At each end of a fan tray, the front panel's ear must make electrical contact with the switch chassis to keep radio noise in. Between ear and chassis lies a steel flange 1.2 mm thick, which sets the gap when the screws are tight. A slot 7 × 80 mm in that flange is reserved for this contact piece.

It is fixed to the ear's bare metal back before the flange is fitted over it. It must touch reliably after repeated swaps, without holding the ear off the flange. Air reaches 55 °C. Two per tray make 6,000 a year.

Something springy has to bridge a fixed 1.2 mm gap. Conductive foam does that with little force, and an adhesive back holds it to the ear. The adhesive must be electrically conductive too, as an ordinary one would insulate the foam from the ear.

I make it 1.8 mm thick, so the flange stops it at 1.2, squeezed by a third. That is enough to take up small errors in the sheet, and the hard stop keeps repeated tightening from crushing the foam flat.

The strip is 5 × 77 mm. In the 7 × 80 slot it has 1 mm free on each side and 1.5 mm at each end, for placing by hand and for the foam to spread. The corners have a 1 mm radius, so they are less likely to lift. A steel-rule die cuts it.

The model, in CadQuery:

```python
"""Gasket."""

import cadquery as cq

GASKET_W = 5
GASKET_L = 77
GASKET_T = 1.8
GASKET_R = 1

result = (
    cq.Workplane("XY")
    .rect(GASKET_W, GASKET_L)
    .extrude(GASKET_T)
    .edges("|Z")
    .fillet(GASKET_R)
)
```
